- Four of these per robot, 12,000 a year, tie a delivery robot's base plate to its deck and hold the plastic side walls.
- Datum: the wall's outer line at z = 226 above the floor; distances run inward from it.
- Base plate: top face at z 34.76, 5.5 mm hole 28 mm in, screwed from below.
- Deck: underside at z 202, 5.5 mm hole 28 mm in, screwed from above.
- Wall: 3 mm thick and leaning 2 degrees. Its inner face lies 9.7 mm in at the base plate and 3.8 mm in at the deck. M4 screws enter from outside, square to the wall, at z 75 and 175.
- Load: a luggage trolley pressing on the wall with 200 N at any height.
- Room: 30 mm along the wall, centred on the holes, between a wheel opening and a rubber skirt.
- Nothing behind the post can be reached once the deck is on.

Since nobody can hold a nut behind it, the post must carry its own threads. I make it a channel from 4.76 mm mild steel, cut by laser, bent twice, tapped in a jig and zinc plated. That thickness gives six turns of M5 in each flange and nearly seven of M4 in the web.

The web leans with the wall and lies flat against it, so the screws don't pull the plastic out of shape. The trolley's 200 N at mid-height bends the web with 200 × 167 / 4 = 8.4 N m at most, or 92 MPa across its 24 mm width. In 3 mm sheet the same load would come to about 230 MPa, right at the steel's yield.

At 24 mm wide, the post clears the wheel opening and the skirt. It is symmetrical about its middle, so one part serves all four corners.

CAD program (build123d, mm):

```python
"""Side post. A channel between base plate and deck whose web lies against the leaning wall; x = 0 is the base's widest line."""

import math
from build123d import *

Z = Vector(0, 0, 1)
STANDING = (Align.CENTER, Align.CENTER, Align.MIN)


def tan(degrees):
    return math.tan(math.radians(degrees))


PLATE = 4.76
SKIN = 3
LOW_HEAD_SINK = 1
BASE_TOP = 226
BASE_TAPER = 2  # degrees, toward the floor
PLATE_Z = 30
DECK_Z = 202
PLATE_TOP = PLATE_Z + PLATE
SIDE_POST_W = 24
SIDE_POST_HOLE = 28
SHELL_SCREW_ZS = (75, 175)


def base_inset(z):
    """How far the base's wall has leant in at a height."""
    return (BASE_TOP - z) * tan(BASE_TAPER)


SHELL_SCREWS = [Location((-base_inset(z), 0, z), (0, 90 + BASE_TAPER, 0)) * Pos(0, 0, -LOW_HEAD_SINK) for z in SHELL_SCREW_ZS]  # on a side post


def rounds(places, d, z0, z1, mode=Mode.ADD):
    """A cylinder from z0 to z1 on the axis of each place."""
    with Locations(*[place * Pos(0, 0, min(z0, z1)) for place in places]):
        Cylinder(d / 2, abs(z1 - z0), align=STANDING, mode=mode)


def drill(places, d, reach=12):
    rounds(places, d, -reach, reach, Mode.SUBTRACT)


def polygon(plane, points):
    """A closed outline through points (u, v), or (u, v, corner radius)."""
    turn = sum(a[0] * b[1] - a[1] * b[0] for a, b in zip(points, points[1:] + points[:1]))
    with BuildSketch(plane) as outline:
        Polygon(*[p[:2] for p in (points if turn > 0 else points[::-1])], align=None)
        for u, v, radius in (p for p in points if len(p) == 3):
            fillet(outline.vertices().sort_by_distance((u, v, 0))[0], radius)
    return outline.sketch


def folded(plane, points, t):
    """The section of a bent sheet: one face runs through the points, the metal lies on its left, inside radius t."""
    path = [Vector(*p) for p in points]
    ways = [(b - a).normalized() for a, b in zip(path, path[1:])]
    near, far = [], []
    for point, before, after in zip(path, ways[:1] + ways, ways + ways[-1:]):
        across = point + Z.cross(before + after) * (t / (1 + before.dot(after)))
        turn = before.cross(after).Z
        radii = ((), ()) if abs(turn) < 1e-9 else ((2 * t,), (t,)) if turn > 0 else ((t,), (2 * t,))
        near.append((point.X, point.Y, *radii[0]))
        far.append((across.X, across.Y, *radii[1]))
    return polygon(plane, near + far[::-1])


low, high = (-base_inset(z) - SKIN - 0.02 for z in (PLATE_TOP, DECK_Z))
tip = -SIDE_POST_HOLE - 9
with BuildPart() as post:
    extrude(folded(Plane.XZ, [(tip, PLATE_TOP), (low, PLATE_TOP), (high, DECK_Z), (tip, DECK_Z)], PLATE), SIDE_POST_W / 2, both=True)
    drill([Pos(-SIDE_POST_HOLE, 0, z) for z in (PLATE_TOP, DECK_Z)], 5)
    drill(SHELL_SCREWS, 4)

result = post.part
```
